The selector of a vacuum floor nozzle needs a part that turns a 34 mm sideways push on a knob into a 4 mm drop of the brush frame, and holds both settings. It runs under a guide face that slopes up 16° to the rear, in a channel 18.1 mm wide and 198.2 mm long whose ends stop it; the knob stands on it at mid-length, through a well up to 61 mm long at that face, which must stay covered, and can be fastened only from below. Taking the guide face at mid-channel as datum, the frame's two rounded pads lie 60 mm to each side with their tops 3.6 mm down, pushed up by about 10 N each, and two supports stand 2.2 mm under the face at 24 mm to each side. The pads' middles lie 1.2 mm behind mid-channel. The supports reach from 2.9 mm ahead of mid-channel to 5.7 mm behind it, and each has a notch in line with the pads, 3.4 mm wide and open down to 8.8 mm below the datum, that lets a cam through. A shoe may press on the knob with 100 N; 300,000 a year.

Sliding under load on plastic neighbours points to acetal, which runs with little friction and needs no grease. Injection moulding makes plate and cams in one piece.

The plate is 164 mm long, which leaves 34 mm of travel in the channel and keeps the well covered at both ends. It is 2 mm thick, so it clears the supports by 0.2 mm in use and rests on them under a shoe.

Both cams slope the same way, so both sides of the frame drop together. Each starts with a flat, falls 4.4 mm over 26 mm, and steps back to a flat at 3.9 mm. On the flats the pads cannot push the slider along; the 0.5 mm crest makes the click. The cams are walls about 2.3 mm thick at the root, more than the plate and about twice what is usual for a rib on it, so the top face will sink slightly along them. These narrow hollows do not hinder the sliding, but the inner 9 mm or so of one shows in the well at each end of the travel. A rib stiffens the middle, where a short boss seats the knob's screw.

CAD program (OpenSCAD, mm):

```openscad
/* Slider. x runs along the channel, y to the rear and z up; the guide face at mid-channel lies at y 16.3, z 22.6. */

$fn = 96;

DRAFT = 1;
TAPER = 0.011; // of bores and spigots, a side
SIDES = [1, -1];
ARM_X = [60, 104];
PAD_Y = 17.5;
PAD_Z = 19;
STROKE = 34;
SLIDER_X = 82;
SLIDER_Y = [7.5, 25];
SLIDER_T = 2;
SPINE = [[-37, 37], [22.6, 24.8], [25, 16.4]]; // x, y and z of the rib under the slider's rear edge
KNOB_Y = 16.3;
KNOB_SEAT = 20;
TILT = 16;
PLATE = [0, KNOB_Y, 22.6];
CAM_W = 2.4;
CAM = [[-5, 0], [3, 0], [29, 4.4], [30.5, 4.4], [33, 3.9], [39, 3.9]]; // travel, drop: ramp, crest and seat

function about(middle, width) = [middle - width / 2, middle + width / 2];

// Stands its children on the first z, pointing toward the second.
module toward(z) {
    translate([0, 0, z[0]])
        mirror([0, 0, z[1] < z[0] ? 1 : 0])
            children();
}

// A block between pairs of x, y and z that narrows from the first z to the second.
module block(x, y, z, taper = DRAFT) {
    size = [x[1] - x[0], y[1] - y[0]];
    height = abs(z[1] - z[0]);
    inset = 2 * height * tan(taper);
    translate([(x[0] + x[1]) / 2, (y[0] + y[1]) / 2, 0])
        toward(z)
            linear_extrude(height = height, scale = [1 - inset / size[0], 1 - inset / size[1]])
                square(size, center = true);
}

// A round post or bore, d across at the first z, that narrows toward the second.
module post(d, z, at = [0, 0], slope = TAPER) {
    height = abs(z[1] - z[0]);
    translate([at[0], at[1], 0])
        toward(z)
            cylinder(h = height, r1 = d / 2, r2 = d / 2 - slope * height);
}

module slider_hole() {
    post(3.3, [15, 25], [0, KNOB_Y]);
}

module below() {
    translate(PLATE)
        rotate([TILT, 0, 0])
            translate([-100, -30, -SLIDER_T - 30])
                cube([200, 60, 30]);
}

module above() {
    translate(PLATE)
        rotate([TILT, 0, 0])
            translate([-100, -30, 0])
                cube([200, 60, 30]);
}

module cam(side) {
    start = side * ARM_X[0] - STROKE / 2;
    cam = [for (p = CAM) [start + p[0], PAD_Z - p[1]]];
    first = cam[0][0];
    last = cam[len(cam) - 1][0];
    intersection() {
        block([first + 0.1, last - 0.1], about(PAD_Y, CAM_W), [25, 10]);
        rotate([90, 0, 0])
            linear_extrude(height = 100, center = true)
                polygon(concat(cam, [[last, 25], [first, 25]]));
    }
}

module slider() {
    difference() {
        union() {
            difference() {
                block(about(0, 2 * SLIDER_X), SLIDER_Y, [10, 30], 0);
                below();
            }
            // two cams that slope the same way, the seat of the knob's screw and a stiffening rib
            for (side = SIDES)
                cam(side);
            post(7, [25, KNOB_SEAT - 0.5], [0, KNOB_Y]);
            block(SPINE[0], SPINE[1], SPINE[2]);
        }
        above();
        slider_hole();
    }
}

slider();
```
